- Seals the flat lid of an electronics box that rides on a robot arm, against dust and hosing.
- Box rim: 220 × 160 mm outside with 14 mm corner radii, and a wall 6 mm thick.
- Four M5 lid screws at ±99 and ±71 mm from the rim's centre, in bosses 15 mm across that stand inside the corners.
- A washer 10 mm across and 1 mm thick lies round each screw between box and lid, and fixes the gap at 1 mm.
- The lid comes off for service and goes back on the same seal.
- 1,500 a year.

The 1 mm gap fixes the squeeze, so the free choice is the sheet. Closed-cell EPDM foam, 1.5 mm thick, is pressed down by a third; it takes up no water and springs back after the lid has been off.

It is laser cut in one piece, so there is no joint to leak. The frame is 7 mm wide, a little more than the wall under it. At the corners it widens into pads over the screw bosses. Their 10.2 mm holes let the washers sit metal to metal, and the narrowest foam round them is 3.1 mm. Whether it seals midway between screws 198 mm apart has to be shown by a spray test.

The model, in CadQuery:

```python
"""Lid gasket."""

import cadquery as cq

BOX_W = 220
BOX_H = 160


def oblong(width, height, radius):
    return cq.Sketch().rect(width, height).vertices().fillet(radius)


LID_SCREWS = [(i * (BOX_W - 22) / 2, j * (BOX_H - 18) / 2) for i in (-1, 1) for j in (-1, 1)]
LID_BOSS = 8.5
GASKET_T = 1.5

part = cq.Workplane("XY").placeSketch(oblong(BOX_W, BOX_H, 14)).extrude(GASKET_T)

pad_x, pad_y = (abs(v) - LID_BOSS for v in LID_SCREWS[0])
for width, height in ((2 * pad_x, BOX_H - 14), (BOX_W - 14, 2 * pad_y)):
    part = part.cut(cq.Workplane("XY").placeSketch(oblong(width, height, 2)).extrude(GASKET_T))

part = part.cut(cq.Workplane("XY").pushPoints(LID_SCREWS).circle(5.1).extrude(GASKET_T))

result = part
```
